- Job: carries and feeds the five cartridge valves of a dredging robot, in the order lift, left track, pump, right track, brushes.
- Oil: 86 l/min in all, 56 of it for the pump; 16 MPa at most.
- Cartridges enter from the top: four M24 × 1.5, and M30 × 1.5 for the pump. Ports at depths of 22 (B), 44 (pressure), 66 (A) and 95 (tank). Their seals need seats of 20.5, 18.5 and 16.5 in diameter, each 6 wider for the pump, behind lead-ins of 30° that start at depths of 29.5, 51.5 and 73.5.
- Both lift ports need an M16 × 1.5 relief cartridge, drained to tank; its seat is 12.5 in diameter, behind a like lead-in that starts at a depth of 31.
- Hoses for lift, tracks and brushes leave ahead on M14 × 1.5 studs; pump, supply and return leave aft on M27 × 2. A pressure sensor is M14 × 1.5.
- It stands on a hatch, held from below by four M10 at 64 × 144, and rises through an opening 200 long and 256 wide.
- It sits in dirty water; mass counts.
- 40 a year.

At 16 MPa aluminium is strong enough. A block of 100 × 250 × 118 weighs 8 kg before drilling, against 23 in steel. I mill and drill it from 6061-T6 bar. Left bare, it would corrode in dirty water where stainless cartridges and studs touch it, and leak at their sealing faces. So it is hard anodised, 0.025 thick, on all outer faces and sealing faces, with the bores plugged so that threads and seats keep their size. The drillings' plugs and the four M10 have no seal ahead of their bare threads, so the plugs are set in thread sealant and the screws in thread locker, to keep the water out.

The stations stand 48 apart, which leaves room to drill the inlet between two cavities with 5.75 mm of metal on each side. The pressure gallery is 18.5 in diameter, so even the whole 86 l/min would flow at only 5.3 m/s. It runs beside the cavities, 29 ahead of their line, and a plugged cross drilling feeds each one. The tank gallery runs under the cartridges' noses, so every valve empties straight into it.

Working ports lie 22 above and below the pressure level, so the drillings from ahead pass the gallery with nearly 7 between. One vertical drilling of 9 drains both relief valves, and a plugged link at its foot leads to tank. All long holes are straight and open to a face, so they can be deburred and flushed.

CAD program (CadQuery, mm):

```python
"""Valve block. The pressure gallery runs beside the cavities and feeds each by a plugged drilling; the tank gallery runs under their noses.
Each seat keeps 5.5 of plain bore or more. Both lift ports have a relief valve; one drain runs down through the two, and a link leads from its foot into the tank gallery.
Ports are ISO 9974, M14 x 1.5 and M27 x 2.
Hard anodised, 0.025 thick, on outer and sealing faces, with the bores plugged."""

from math import radians, tan
import cadquery as cq

SIDES = (-1, 1)
PITCH = {3: 0.5, 4: 0.7, 5: 0.8, 6: 1, 8: 1.25, 10: 1.5, 12: 1.75, 16: 2}
VALVE_BLOCK = (100, 250, 118)
VALVE_PITCH = 48
VALVE_BOLTS = (64, 144)
B_LEVEL, P_LEVEL, A_LEVEL, T_LEVEL = (VALVE_BLOCK[2] - depth for depth in (22, 44, 66, 95))
SMALL_CAVITY, LARGE_CAVITY = (list(zip((d, d - 1.5, d - 3.5, d - 5.5, d - 7.5), (12, 29.5, 51.5, 73.5, VALVE_BLOCK[2] - T_LEVEL))) for d in (24, 30))
RELIEF_CAVITY, SEAT_LEAD = [(16, 11), (14.5, 31), (12.5, VALVE_BLOCK[0] / 2)], 1 / tan(radians(30))
SMALL_PORT, LARGE_PORT = [(14, 13), (12.5, 18), (10, VALVE_BLOCK[0] / 2)], [(27, 17), (25, 22), (14, VALVE_BLOCK[0] / 2)]
GALLERY_X, GALLERY = -29, [(20, 12), (18.5, VALVE_BLOCK[1] - 12), (20, VALVE_BLOCK[1])]
FEED = [(16, 10), (14.5, VALVE_BLOCK[0] / 2)]
RELIEF_DRAIN_X, RELIEF_DRAIN, DRAIN_LINK = 26, [(10, 10), (9, VALVE_BLOCK[2] - T_LEVEL)], [(10, 10), (9, VALVE_BLOCK[0] / 2)]
STATIONS = [k * VALVE_PITCH for k in range(-2, 3)]
INLET_Y = 72
TANK_Y = -48
MAIN_BORE = 16


def turned(*corners):
    """A turned piece about z, from the corners (radius, z) of its half section."""
    return cq.Workplane("XZ").polyline(corners).close().revolve(360, (0, 0, 0), (0, 1, 0)).val()


def tapped(d, depth):
    """A blind thread: the tap drill goes three pitches deeper."""
    r, end = (d - PITCH[d]) / 2, -depth - 3 * PITCH[d]
    return turned((0, 0), (d / 2, 0), (d / 2, -depth), (r, -depth), (r, end), (0, end - r / tan(radians(59))))


def stepped(*steps):
    """A hole of flat steps (diameter, depth)."""
    corners = [c for (d, depth), top in zip(steps, (0, *(s[1] for s in steps))) for c in ((d / 2, -top), (d / 2, -depth))]
    return turned((0, 0), *corners, (0, -steps[-1][1]))


def cavity(*steps):
    """A cartridge valve's cavity: as stepped, with a cone ahead of each seat."""
    tops = (0, steps[0][1], *(s[1] + SEAT_LEAD for s in steps[1:]))
    corners = [c for (d, depth), top in zip(steps, tops) for c in ((d / 2, -top), (d / 2, -depth))]
    return turned((0, 0), *corners, (0, -steps[-1][1]))


def at(places, tool):
    """The tool at each of the places."""
    return cq.Workplane("XY").newObject([tool.moved(place) for place in places])


def block_port(face, y, z):
    """On the valve block's front (-1) or rear (1) face."""
    return cq.Location(cq.Plane(origin=(face * VALVE_BLOCK[0] / 2, y, z), xDir=(0, 0, 1), normal=(face, 0, 0)))


SMALL_PORTS = [block_port(-1, y, z) for y in STATIONS if y for z in (B_LEVEL, A_LEVEL)]
LARGE_PORTS = [block_port(1, y, z) for y, z in ((0, B_LEVEL), (0, A_LEVEL), (INLET_Y, P_LEVEL), (TANK_Y, T_LEVEL))]
FEED_PORTS = [block_port(-1, y, P_LEVEL) for y in STATIONS]
RELIEF_PORTS = [block_port(1, STATIONS[0], z) for z in (B_LEVEL, A_LEVEL)]
SENSOR_PORT = block_port(1, -INLET_Y, P_LEVEL)
DRAIN_PORT = cq.Location((RELIEF_DRAIN_X, STATIONS[0], VALVE_BLOCK[2]))
LINK_PORT = block_port(1, STATIONS[0], T_LEVEL)
GALLERIES = [cq.Location(cq.Plane(origin=(x, -VALVE_BLOCK[1] / 2, z), xDir=(0, 0, 1), normal=(0, -1, 0)))
             for x, z in ((GALLERY_X, P_LEVEL), (0, T_LEVEL))]
SMALL_SEATS, LARGE_SEATS = ([cq.Location((0, y, VALVE_BLOCK[2])) for y in STATIONS if bool(y) == small] for small in (True, False))
BOLT_HOLES = [cq.Location((i * VALVE_BOLTS[0] / 2, j * VALVE_BOLTS[1] / 2, 0), (1, 0, 0), 180) for i in SIDES for j in SIDES]

# The inlet and the sensor port reach across to the pressure gallery
TO_GALLERY = VALVE_BLOCK[0] / 2 - GALLERY_X
INLET = [*LARGE_PORT[:-1], (MAIN_BORE, TO_GALLERY)]
SENSOR = [*SMALL_PORT[:-1], (SMALL_PORT[-1][0], TO_GALLERY)]
TANK = [*LARGE_PORT[:-1], (MAIN_BORE, VALVE_BLOCK[0] / 2)]

block = cq.Workplane("XY").box(*VALVE_BLOCK, centered=(True, True, False))
for places, steps in ((SMALL_SEATS, SMALL_CAVITY), (LARGE_SEATS, LARGE_CAVITY), (RELIEF_PORTS, RELIEF_CAVITY)):
    block = block.cut(at(places, cavity(*steps)))
for places, steps in ((GALLERIES, GALLERY), (FEED_PORTS, FEED), (SMALL_PORTS, SMALL_PORT), ([SENSOR_PORT], SENSOR),
                      (LARGE_PORTS[:2], LARGE_PORT), ([LARGE_PORTS[2]], INLET), ([LARGE_PORTS[3]], TANK),
                      ([DRAIN_PORT], RELIEF_DRAIN), ([LINK_PORT], DRAIN_LINK)):
    block = block.cut(at(places, stepped(*steps)))
block = block.cut(at(BOLT_HOLES, tapped(10, 19)))

result = block
```
